- Job: carries the single front castor of a floor-cleaning robot under its frame, and holds the lower front of the body.
- Datum: the castor's swivel axis and the top face of its plate.
- Castor: plate 3 mm thick with four M8 screws on 80 (across) × 60 mm, put in from below.
- Frame: two box rails, 40 mm wide, centred 50 mm each side of the axis. Their undersides are 15 mm above the castor's plate, and they end 50 mm ahead of the axis. Nothing can be reached from above.
- Body insert: its flat back stands 60 mm ahead of the axis. Two M5 screws come through it from the front, 58 mm each side and 7 mm up, and reach 11 mm further.
- Load: 1,200 N down under hard braking, with the wheel trailing by 38 mm.
- Wet floors, disinfectant.
- 300 a year.

The rails and the castor's plate leave exactly 15 mm, so one solid plate of that thickness fills the gap without packing. It is S235, laser cut, and welded to the rails.

The rails cover the castor's holes from above, so no nut can go there. I tap the plate itself: an M8 × 16 screw passes the 3 mm castor plate and has 13 mm of thread. The load doesn't pass through the screws: it pushes up in the middle of the castor's plate, between the rails, and bends the seat across them. With all 1,200 N at the centre of the 100 mm between the rails' middles, the moment is 1,200 × 100 / 4 = 30,000 N mm, and the 38 mm trail, turned sideways, adds 1,200 × 38 / 2 = 22,800. On a section of 120 × 15² / 6 = 4,500 mm³ that makes 12 MPa, against a yield of 235, so the plate hardly bends.

The plate is 136 mm wide and 120 long. Its front edge thus meets the back of the body insert, and takes two M5 threads directly. At 7 mm up, the 5 mm holes keep 4.5 mm of steel below and 5.5 above. They are drilled 16 mm deep for the 11 mm that the screws need. No extra bracket is needed, and the powder coat covers the whole weldment.

The model, in FreeCAD:

```python
"""Castor seat."""

import FreeCAD as App
import Part
from FreeCAD import Vector

SIDES = (-1, 1)
AXLE_Y = 170
CASTOR_Y = AXLE_Y - 455
NOSE_Z = 135
NOSE_BACK = -345
NOSE_SCREW_X = 58
BASE_Z = 223
RAIL_H = 80
CASTOR_H = 128
CASTOR_HOLES = (80, 60)


def grid(dx, dy):
    return sorted({(a * dx / 2, b * dy / 2) for a in SIDES for b in SIDES})


SEAT_TAPS = [Vector(side * NOSE_SCREW_X, NOSE_BACK - CASTOR_Y, NOSE_Z - CASTOR_H) for side in SIDES]

width = 136
depth = 2 * (CASTOR_Y - NOSE_BACK)
height = BASE_Z - RAIL_H - CASTOR_H

seat = Part.makeBox(width, depth, height, Vector(-width / 2, -depth / 2, 0))
corners = [e for e in seat.Edges if abs(e.CenterOfMass.z - height / 2) < 1e-6]
seat = seat.makeFillet(3, corners)

# castor plate to EN 12532, 80 x 60
holes = [Part.makeCylinder(8 / 2, height, Vector(x, y, 0)) for x, y in grid(*CASTOR_HOLES)]
holes += [Part.makeCylinder(5 / 2, 16, point, Vector(0, 1, 0)) for point in SEAT_TAPS]
seat = seat.cut(holes)

result = seat
Part.show(result)
```
